- Right half of a turning bracket through which balls pass from a vertical tube into a tilting discharge tube.
- Datum: pan axis at its thrust face, x forward, y up; the split is the x-y plane. Right is as seen from in front of the mouth, so this half lies at z below 0.
- Housing: bore 48.3 from y -12 to 0, thrust face at y 0. The bracket turns 22° each way in its front window, 79 wide from y 10 to 78; the wall's face is at x 32, the lip of the cap above it at x 33.
- Supply tube: 44 inside, ends at y -12.
- Pan drive: 8 mm square pin from above, y 76 to 68, up to 1 N m.
- Discharge tube: pitch axis at (64, 50), 7 mm pivot, side pad 27 from the split. It tilts from -20° to +30° and must stop there. Its M4 clamp screw sits 15 from the pivot, 70° below forward when level.
- Left half: 2.9 screws from this side at (47, 98), (44, 17), (-16, 42).
- Balls 40.0 to 40.6 mm; 30 N on the clamp knob. 3,000 a year.

The piece is ball channel, bearing and clamp plate at once. I mould it in glass-filled nylon, which is stiff under the clamp; how its glass wears the housing's plastic bore is to be tested. Splitting the bend on its centre plane lets the 43 mm channel draw straight.

Below, the half forms a journal 48 mm across with a shoulder that rests on the housing. The channel opens to 44.6 mm at its foot, so a ball rising from the 44 mm tube meets no step. Above, half of a square socket takes the drive pin.

One spot is too tight. At the height of the cap's lip, the web under the top boss starts at x 36.6 and is 2 mm thick. Turned 22°, it comes back to 36.6 cos 22° - 2 sin 22° = 33.2, only 0.2 mm from the lip, which moulding tolerances can use up. The web's rear edge must move 1 mm forward, in both halves.

The ear is 3 mm thick and has a 7.2 mm hole for the pivot. Round it runs a curved slot, 4.3 mm wide, for the clamp screw. Its ends stop the screw at -20° and +30°, so no separate stops are needed. Three sunk screws join the halves, and a small window shows the queue.

The model, in build123d:

```python
"""Pan bracket right."""

import math
from build123d import *

def sin(degrees):
    return math.sin(math.radians(degrees))


def cos(degrees):
    return math.cos(math.radians(degrees))


def tan(degrees):
    return math.tan(math.radians(degrees))


def polar(r, degrees, centre=(0, 0)):
    return centre[0] + r * cos(degrees), centre[1] + r * sin(degrees)


WALL, DRAFT, PIN_DRAFT = 2.5, 1, 0.6
PILOT = 2.3
CLEAR = 3.2
HEAD_ROOM = 6.2
POST_D = HEAD_ROOM + 3.6  # hollow post that a screw is sunk in
BORE = 43
BEND_R = 50
PIPE_D = BORE + 2 * WALL
LIFT_TOP = 350
LUG_H = 7
TOP_SEAM = 440
DECK_Z = TOP_SEAM - 1.5
SQUARE = 8
HEAD_Z = 412
PAN_Z = HEAD_Z - BEND_R
PITCH_X, EAR_Z, EAR_T, EAR_R = 64, 27, 3, 20.5
BRACKET_LUGS = [((47, 98), 15), ((44, 17), LUG_H), ((-16, 42), LUG_H)]
SIGHT_HOLE = (40, 43, 56, 62)  # the queue shows through it
PITCH_RANGE = (-20, 30)
TRUNNION_D = 7
CLAMP_R = 15
CLAMP_TURN = -70


def facing(point, direction):
    return Plane(point, z_dir=direction).location


def outline(*corners):
    """A polygon; a third number rounds that corner."""
    anticlockwise = sum(a[0] * b[1] - a[1] * b[0] for a, b in zip(corners, corners[1:] + corners[:1])) > 0
    with BuildSketch() as sketch:
        Polygon(*[corner[:2] for corner in corners[::1 if anticlockwise else -1]], align=None)
        for x, y, *radius in corners:
            if radius:
                fillet(sketch.vertices().sort_by_distance((x, y, 0))[0], radius[0])
    return sketch.sketch


def oblong(x0, y0, x1, y1, r=0):
    return outline(*[(x, y, r) if r else (x, y) for x, y in ((x0, y0), (x1, y0), (x1, y1), (x0, y1))])


def taper(sketch, z0, z1, draft=DRAFT, mode=Mode.ADD):
    """The sketch, laid at z0 and drawn to z1; its walls lean in on the way."""
    height = (0, 0, abs(z1 - z0))
    solid = Solid.extrude_taper(sketch.face(), height, draft) if draft else Solid.extrude(sketch.face(), height)
    add(Pos(0, 0, z0) * (solid if z1 > z0 else solid.mirror(Plane.XY)), mode=mode)


def boss(d, z0, z1, draft=PIN_DRAFT, mode=Mode.ADD):
    """A round from z0 to z1, d across at z1 and wider at its root."""
    height, root = abs(z1 - z0), Plane((0, 0, z0), z_dir=(0, 0, z1 - z0))
    add(Solid.make_cone(d / 2 + height * tan(draft), d / 2, height, root) if draft else Solid.make_cylinder(d / 2, height, root), mode=mode)


def bore(d, z0, z1, draft=0):
    boss(d, z0, z1, draft, Mode.SUBTRACT)


def pilot(z0, z1, d=PILOT):
    """A cored hole that a tapping screw enters at z0; d is its mean diameter."""
    bore(d - abs(z1 - z0) * tan(PIN_DRAFT), z0, z1, PIN_DRAFT)


def across(plane, sketch, start, end, mode=Mode.ADD):
    """The sketch on that plane, extruded from start to end along its normal."""
    add(Solid.extrude((plane.offset(start) * sketch).face(), plane.z_dir * (end - start)), mode=mode)


def quarter_pipe(d, centre, start):
    """A quarter of a ring of BEND_R about centre, from that angle on, and only what lies above z = 0."""
    with BuildPart() as part:
        with BuildSketch(Plane((*centre, 0), x_dir=(*polar(1, start), 0), z_dir=(*polar(1, start - 90), 0))):
            with Locations((BEND_R, 0)):
                Circle(d / 2)
                Rectangle(d, d, align=(Align.CENTER, Align.MAX), mode=Mode.SUBTRACT)
        revolve(axis=Axis((*centre, 0), (0, 0, 1)), revolution_arc=90)
    return part.part


def half_turned(*profile, mode=Mode.ADD):
    """Corners (r, y), revolved about y through the half above z = 0."""
    add(Solid.revolve(outline(*profile).face(), 180, Axis((0, 0, 0), (0, -1, 0))), mode=mode)


def lug(height, screwed_from_here):
    """One half of a boss that joins two half shells."""
    if screwed_from_here:
        boss(POST_D, 0, height)
        bore(HEAD_ROOM, height, WALL, PIN_DRAFT)
        bore(CLEAR, 0, WALL)
    else:
        boss(POST_D, 0, height)
        bore(HEAD_ROOM, height, LUG_H, PIN_DRAFT) if height > LUG_H else None
        pilot(0, LUG_H)


def ear_plan():
    with BuildSketch() as sketch:
        add(outline((BEND_R - WALL, BEND_R - 27), (BEND_R + 3, BEND_R - 27), (PITCH_X, BEND_R - EAR_R), (PITCH_X, BEND_R + EAR_R), (BEND_R + 3, BEND_R + 27), (BEND_R - WALL, BEND_R + 27)))
        with BuildLine():
            arc = CenterArc((PITCH_X, BEND_R), EAR_R, -90, 180)
            Line(arc @ 0, arc @ 1)
        make_face()
    return sketch.sketch


def pan_bracket(right):
    """Half of the bend. It turns on the supply tube's axis, and its ear carries the discharge tube."""
    top, socket = DECK_Z - 0.5 - PAN_Z, SQUARE / 2 + 0.05
    with BuildPart() as part:
        taper(ear_plan(), 0, EAR_Z + EAR_T, PIN_DRAFT)
        across(Plane.XZ, outline((BEND_R, 0), (100, 0), (100, EAR_Z), (BEND_R + EAR_Z * tan(DRAFT), EAR_Z)), -100, 0, Mode.SUBTRACT)
        add(quarter_pipe(PIPE_D, (BEND_R, 0), 90))
        half_turned((0, LIFT_TOP + 1 - PAN_Z), (PIPE_D / 2 - 0.6, LIFT_TOP + 0.5 - PAN_Z), (PIPE_D / 2, LIFT_TOP + 1.2 - PAN_Z), (PIPE_D / 2, 0),
                    (PIPE_D / 2 + 2.2, 0.05), (PIPE_D / 2 + 2.2, 2), (0, WALL))
        taper(outline((-socket - WALL, 45), (socket + WALL, 58), (socket + WALL, top), (-socket - WALL, top)), 0, socket + WALL, PIN_DRAFT)
        taper(outline((-socket, 52), (socket, 59), (socket, top + 1), (-socket, top + 1)), 0, socket, PIN_DRAFT, Mode.SUBTRACT)
        taper(outline((34, 71), (BEND_R, 73), (BEND_R, 96), (44, 98)), 0, 2)  # web under the top boss
        taper(outline((34, 19), (42, 13), (BEND_R - 1, 17), (BEND_R - 1, 27), (40, 25)), 0, 2)
        for at, height in BRACKET_LUGS:
            with Locations(at):
                lug(height, right)
        add(quarter_pipe(BORE, (BEND_R, 0), 90), mode=Mode.SUBTRACT)
        half_turned((0, -20), (BORE / 2 + 0.8, -20), (BORE / 2 + 0.8, LIFT_TOP - PAN_Z), (BORE / 2, -6), (BORE / 2, 0), (0, 0), mode=Mode.SUBTRACT)
        with Locations(facing((BEND_R, BEND_R, 0), (1, 0, 0))):
            bore(BORE, 0, 2)
        taper(oblong(*SIGHT_HOLE, 6), EAR_Z + EAR_T, 10, PIN_DRAFT, Mode.SUBTRACT)
        with BuildSketch(Plane((PITCH_X, BEND_R, EAR_Z))):
            Circle(TRUNNION_D / 2 + 0.1)
            if right:  # the clamp knob's slot, whose ends are the pitch stops
                with BuildLine():
                    slot = CenterArc((0, 0), CLAMP_R, CLAMP_TURN + PITCH_RANGE[0] + 0.5, PITCH_RANGE[1] - PITCH_RANGE[0] - 1)
                SlotArc(slot, 4.3)
        extrude(amount=EAR_T, mode=Mode.SUBTRACT)
    return part.part


with BuildPart() as part:
    add(pan_bracket(True))
    mirror(about=Plane.XY, mode=Mode.REPLACE)

result = part.part
```
